A child presses this button on a toy-like camera's chest to call a parent; 100,000 are needed each year. Datum: the button's axis, with y measured rearward from the figure's neck axis (mm).
- The chest has a round hole of 21.2 at y -20.5, widening slightly forward. The chest is curved, and leans back about 12 degrees at the button's axis.
- Two posts at x ±14 are 4 across from y -17.5 to -19.9, where a shoulder of 5.6 begins. A board closes their rear ends at y -17.5.
- A switch on the board has its plunger's tip at y -24.8, travels 0.25 and needs 0.98 N.
- A light coil spring, 4 across, runs round the plunger from y -20.6 to -28.6 and pushes the button out.
- A hub turns behind about the neck axis, within radius 18.7 from 6.5 above the button's axis, and within 21 from 11.5 above it.
- A thumb may press with 30 N.
- The button must not fall out or turn.

The posts do three jobs. Two half-round forks of 4.4 mm slide on them, which guides the button and stops it turning. The forks also rest against the posts' shoulders, so the spring cannot push the button out of the chest.

A 2 mm pin stands 0.4 mm off the switch at rest. After 0.65 mm of travel the switch bottoms, while the forks are still 0.55 mm from the board. At 30 N the pin's tip carries 30 / 3.14 = 9.5 MPa, easy for ABS. The switch is the weak spot: nothing else stops the button, so its plunger takes the same 30 N, about 30 times its working force. Before the button is made, the switch's maker must confirm that load, or a switch rated for 30 N on its plunger must take its place.

The face leans back 10 degrees, nearly as the chest does, but the skirt runs straight back. It can therefore slide in the hole with 0.2 to 0.4 mm round it, and leaves the mould without slides. The skirt's wall is 1.3 mm. It is cut back above the forks to clear the turning hub, and likewise below.

Small crossed ribs round the pin give the spring a flat seat.

The part in build123d (millimetres):

```python
"""Call button. Its axis lies at z = CHEST_Z, not at 0; y runs rearward from the neck axis."""

from functools import cache
from itertools import pairwise
from math import cos, radians, sin, tan
from build123d import *

DRAFT = 0.7  # ribs, bosses and bores
BOSS = 4.4
CHEST_Z = 52.4
BUTTON = 20.6
BUTTON_WALL = 1.3
BUTTON_TILT = 10
BUTTON_Y = -25.8
BUTTON_NOSE = [(0, -10), (12, -10), (12, -2.8), (8.4, 5.1), (8, 5.4), (7.4, 5.4), (7.1, 6.5), (6.2, 6.6), (5.5, 6.2), (0, 6.3)]
BUTTON_ROOM = [(0, -12), (10.6, -12), (10.6, -3), (7.2, 4, 0.8), (6.2, 4.2), (5.4, 4.9, 0.8), (0, 5)]
CALL_X = 14
CALL_Y = -17.5
FORK_Y, FORK_T, FORK_H = -19.9, 1.2, 7
CALL_GAP = 0.4  # the button's free way before the switch
SWITCH_BODY = 3.1
SWITCH_H = 7.3
SPRING = 4
SPRING_FITTED = 8
SPRING_Y = CALL_Y - SWITCH_BODY
X, Y, Z = Vector(1, 0, 0), Vector(0, 1, 0), Vector(0, 0, 1)


def outline(points):
    """A closed sketch. A point of four numbers is an arc through the first two to the last two; an odd number after these is the radius of its corner."""
    corners = [point[:len(point) // 2 * 2] for point in points]
    with BuildSketch() as sketch:
        with BuildLine():
            for a, b in pairwise([*corners, corners[0]]):
                ThreePointArc(a[-2:], b[:2], b[2:]) if len(b) == 4 else Line(a[-2:], b)
        make_face()
        for *_, x, y, radius in (point for point in points if len(point) % 2):
            fillet(sketch.vertices().sort_by_distance((x, y, 0))[0], radius)
    return sketch.sketch


def turned(points, way=Z, at=(0, 0, 0)):
    """An outline of (radius, height) revolved about an axis."""
    out = X if abs(way.X) < 0.5 else Z
    with BuildPart() as body:
        with BuildSketch(Plane(at, x_dir=out, z_dir=out.cross(way))):
            add(outline(points))
        revolve(axis=Axis(at, way))
    return body.part


def peg(at, way, d, length, draft=DRAFT):
    """A round boss or hole of diameter d at its tip, which widens along the way."""
    plane = Plane(at, x_dir=X if way.Z else Z, z_dir=way)
    return Solid.make_cone(d / 2, d / 2 + length * tan(radians(draft)), length, plane) if draft else Solid.make_cylinder(d / 2, length, plane)


def rib(at, way, w, h, length, draft=DRAFT):
    """A rib or notch of w (along x) by h at its tip, which widens along the way."""
    grow = 2 * length * tan(radians(draft))
    with BuildPart() as body:
        with BuildSketch(Plane(Vector(at) + way * length, x_dir=X, z_dir=-way)):
            Rectangle(w + grow, h + grow)
        extrude(amount=length, taper=draft)
    return body.part


def button_form(points, d):
    """The button's nose leans with the chest; its skirt runs straight back."""
    way = Vector(0, -cos(radians(BUTTON_TILT)), sin(radians(BUTTON_TILT)))
    return turned(points, way, (0, BUTTON_Y, CHEST_Z)) & peg((0, -34, CHEST_Z), Y, d - 0.1, 24, 0.55)


def behind_button():
    """The skirt is cut back above and below, clear of the hub"""
    y, z = FORK_Y + FORK_T, FORK_H / 2 + 0.5
    with BuildPart() as room:
        with BuildSketch(Plane.YZ.shift_origin((0, 0, CHEST_Z))):
            Polygon((y, -z), (y - 4, -z - 8), (y - 4, -40), (20, -40), (20, 40), (y - 4, 40), (y - 4, z + 8), (y, z), align=None)
        extrude(amount=40, both=True)
    return room.part


@cache
def make_call_button():
    with BuildPart() as button:
        add(button_form(BUTTON_NOSE, BUTTON))
        with BuildSketch(Plane.XZ.offset(-FORK_Y)):  # forks that slide on the board's posts
            with Locations((0, CHEST_Z)):
                Rectangle(2 * CALL_X, FORK_H)
                with GridLocations(2 * CALL_X, 1, 2, 1):
                    Circle(BOSS / 2, mode=Mode.SUBTRACT)
        extrude(amount=-FORK_T)
        add([behind_button(), button_form(BUTTON_ROOM, BUTTON - 2 * BUTTON_WALL)], mode=Mode.SUBTRACT)
        add(peg((0, CALL_Y - SWITCH_H - CALL_GAP, CHEST_Z), -Y, 2, 6.1, 1.5))  # presses the switch
        add([rib((0, SPRING_Y - SPRING_FITTED, CHEST_Z), -Y, w, h, 2.8) for w, h in ((SPRING + 1, 0.9), (0.9, SPRING + 1))])  # the spring's seat
    return button.part


result = make_call_button()
```
